- Thin facing round the front controls of a server, stuck to a flat plastic face.
- Datum: centre of the power button; x right, z up, in mm.
- Passing through it:
  - power button, 12 across, at (0, 0); reset button, 6.6 across, at (19, 0)
  - two USB sockets, 14.4 x 7, at x = 78 and 96, z = 0
  - two jacks, 7 across, at x = 113 and 126.5, z = -1.5
  - five lamp tips, 3.6 across, from x = 32.5 at 7.8 pitch, z = -1.5
- Lamp tips stand 0.9 out of the face and should stay proud.
- Visible window in the door in front: x -18 to 136.5, top at z = 13.5. A smaller door's upper edge lies at z = -13.
- Touched daily, indoors. Quantity: 4,000 a year.

With lamp tips only 0.9 mm proud, the facing has to be a film. I take polycarbonate 0.4 mm thick, which leaves the tips 0.5 mm out and stands up to daily touching.

A flat film at 4,000 a year is cut with a ground steel punch and die, outline and holes in one stroke. A steel-rule die is cheaper, but holds only about 0.25 mm, too coarse for the 0.1 mm round the lamp tips. The ground tool holds about 0.05 mm.

The outline is 149 x 23 mm with 1.5 mm corners. It stays 4.5 mm inside the window at the left, 1 mm at the right and 2 mm at the top, and ends 1.5 mm above the smaller door, so neither door can catch its edge.

The holes leave 0.3 mm round the buttons, sockets and jacks, so the film cannot rub on a moving button. Round the lamp tips it is 0.1 mm, since they stand still and a wider ring would show.

The model, in OpenSCAD:

```openscad
/*
Fascia, drawn in the server's coordinates: x right, z up, front toward -y.

The brief's datum, the centre of the power button, lies at x = 72.5, z = 149.5.
The flat face that the film sticks to is at y = -19.
*/

$fn = 96;

BEZEL_D = 19;
PANEL_Z = 149.5;
POWER_X = 72.5;
RESET_X = 91.5;
USB_X = [150.5, 168.5];
JACK_X = [185.5, 199];
POWER_D = 12;
RESET_D = 6.6;
LAMP_X = [for (i = [0:4]) 105 + 7.8 * i];
LAMP_Z = 148;
THICKNESS = 0.4;
PLAY = 0.6;

module rounded_rect(size, r) {
    offset(r = r)
        square([size[0] - 2 * r, size[1] - 2 * r], center = true);
}

module usb_holes() {
    for (x = USB_X)
        translate([x, PANEL_Z])
            rounded_rect([14.4 + PLAY, 7 + PLAY], 1);
}

module fascia() {
    translate([0, -BEZEL_D, 0])
        rotate([90, 0, 0])
            linear_extrude(height = THICKNESS)
                difference() {
                    translate([(59 + 208) / 2, (138 + 161) / 2])
                        rounded_rect([208 - 59, 161 - 138], 1.5);
                    translate([POWER_X, PANEL_Z])
                        circle(d = POWER_D + PLAY);
                    translate([RESET_X, PANEL_Z])
                        circle(d = RESET_D + PLAY);
                    for (x = JACK_X)
                        translate([x, LAMP_Z])
                            circle(d = 7 + PLAY);
                    for (x = LAMP_X)
                        translate([x, LAMP_Z])
                            circle(d = 3.8);
                    usb_holes();
                }
}

fascia();
```
